Design the metal cover of a sealed power diode. It also has to hold a glass insulator under compression from -40 to 150 °C. The glass grows 9.4 ppm/K, sets near 500 °C, and fills a 9.8 mm hole on the axis at the top.

Datum is the face on which the cover stands. It is welded there to a steel ring with a raised rib of 15.8 mm diameter; an electrode must press directly above the rib. The base is 17 mm across, and nothing should overhang it. A centring rim, 13.0 mm across, rises 0.65 mm into the cover. A live strip inside reaches 4.9 mm from the axis and 3.75 mm up; keep 1.5 mm from it at 1200 V. Total height up to 9 mm. A cable can pull 90 N on the glass. Quantity: 200,000 a year.

To squeeze the glass, the cover must shrink more than the glass does. Steel grows about 13.3 ppm/K, so over 450 K it closes by 3.9 ppm x 450 x 4.9 mm = 9 µm on the radius. A thin roof would stretch instead of pressing, so I make it a solid ring, 9.8 mm inside, 14.6 mm outside and 2.8 mm deep.

The wall below carries little, and 0.7 mm is enough. Its 13.2 mm bore clears the rim by 0.1 mm a side and the strip by 1.7 mm. With a total height of 8.15 mm, the roof's underside is 1.6 mm above the strip.

The foot is a flat flange, 16.9 mm across and 0.5 mm thick, which gives the electrode a land over the rib. C10C is soft enough to cold-form from wire, and the shape has no undercut. Rounded corners help the steel flow. It is pierced for the glass, and nickel plated after the glass is in.

The model, in CadQuery:

```python
"""Cap. A cold-formed cup with a foot flange and a thick roof, pierced for the glass."""

import cadquery as cq

BASE_H = 4.5
RING_T = 0.4
RIB_H = 0.15
CAP_D, CAP_TOP, FLANGE_D, FLANGE_T, SEAL_D = 14.6, 13.2, 16.9, 0.5, 9.8
SHOULDER_R, FLANGE_R, EDGE_R = 1.1, 0.3, 0.2
CAP_BORE, ROOF_R, SEAL_L = 13.2, 0.5, 2.8  # the solid roof shrinks onto the glass
CAP_Z = BASE_H + RING_T + RIB_H
CAP_H = CAP_TOP - CAP_Z

rim, wall, bore, seal, roof = FLANGE_D / 2, CAP_D / 2, CAP_BORE / 2, SEAL_D / 2, CAP_H - SEAL_L
corners = [((bore, 0), EDGE_R), ((rim, 0), EDGE_R), ((rim, FLANGE_T), EDGE_R), ((wall, FLANGE_T), FLANGE_R),
           ((wall, CAP_H), SHOULDER_R), ((seal, CAP_H), EDGE_R), ((seal, roof), 0), ((bore, roof), ROOF_R)]

points = [point for point, _ in corners]
section = cq.Sketch().polygon(points + points[:1])
for (x, z), radius in corners:
    if radius:
        section = section.reset().vertices(cq.selectors.NearestToPointSelector((x, z, 0))).fillet(radius)
section = section.reset()

result = cq.Workplane("XZ").placeSketch(section).revolve(360, (0, 0, 0), (0, 1, 0))
```
